Tape feeders weighing 5 kg are pushed by hand into slots on a flat aluminium table, 21 mm apart. At the rear of the table one block stands on each boundary between slots, and it must catch the feeder's T foot, centre it and keep it from lifting. The foot's neck is 9.1 mm wide and its flange 12.6 x 3 mm; farther in, the flange's top runs 5.5 mm above the table. Measured from the block's fixing point, the table ends 32 mm behind and a raised seat plate begins 47 mm ahead. Feeders go in and out every shift, in dry room air. A worn block must come off from above without disturbing the next one. 3,150 are needed a year.

The feeders' feet rub here every shift, so the block is 42CrMo4, milled, nitrided and then ground on its flanks.

Its widest part is 11.8 mm, which leaves 9.2 mm between neighbours for the 9.1 mm neck. Below 5.6 mm the sides are cut back to an 8 mm web. The flange then has 13 mm of width, and the lips above hold it down with 0.1 mm to spare at its final height.

The nose tapers to 2.4 mm, so a foot that arrives off-centre finds 18.6 mm between two tips. Only 8 mm of length has the full width, which keeps friction and grinding small. The necks beside it have 5.5 mm radii that a cutter can follow.

One M4 screw, its head sunk in a 7.5 mm pocket, holds the block from above. Two 3 mm dowels, 25 mm apart, keep it from turning.

The model, in CadQuery:

```python
"""Guide block."""

import cadquery as cq

SIDES = (-1, 1)
CLEAR = {3: 3.4, 4: 4.5, 5: 5.5, 6: 6.6, 8: 9}
RECESS = 3
SEAT_T = 5.5
PIN_D = 3
SLIP = 0.03
GUIDE_H, POCKET_D, POCKET = 12, 7.5, 4.4  # the block's height, and the pocket of its screw head
RAIL_W = 11.8  # the block's full width, shared with the rails that guide the foot farther in
RAIL_L = 83
WEB_W, LIP_Z = 8, SEAT_T - RECESS + 3.1  # the lips hold down the feeder's T foot: neck 9.1, flange 12.6 x 3
BLOCK_DOWELS = (-10, 15)
DOWEL_DEPTH = 5
BLOCK_HUB = RAIL_W / 2
BLOCK_FLANK = [(1.2, -29), (3.5, -13), (3.5, -8), (BLOCK_HUB, -4), (BLOCK_HUB, 4), (3, 8), (3, 20)]


def undercut():
    """Leaves a guide's web, with a lip on each side."""
    return (
        cq.Workplane("XY")
        .pushPoints([(s * (WEB_W + RAIL_W) / 2, 0) for s in SIDES])
        .rect(RAIL_W, 2 * RAIL_L)
        .extrude(LIP_Z)
    )


grinding_stock = 0

flank = [(x + grinding_stock * (x == BLOCK_HUB), y) for x, y in BLOCK_FLANK]
dowels = (
    cq.Workplane("XY")
    .pushPoints([(0, y) for y in BLOCK_DOWELS])
    .circle((PIN_D + SLIP) / 2)
    .extrude(DOWEL_DEPTH)
)

result = (
    cq.Workplane("XY")
    .polyline(flank + [(-x, y) for x, y in reversed(flank)])
    .close()
    .extrude(GUIDE_H)
    .edges("|Z")
    .filter(lambda e: abs(abs(e.Center().y) - 8) < 0.01)
    .fillet(5.5)  # the necks beside the hub
    .cut(undercut())
    .faces(">Z")
    .workplane(origin=(0, 0, GUIDE_H))
    .cboreHole(CLEAR[4], POCKET_D, POCKET)
    .cut(dowels)
)
```
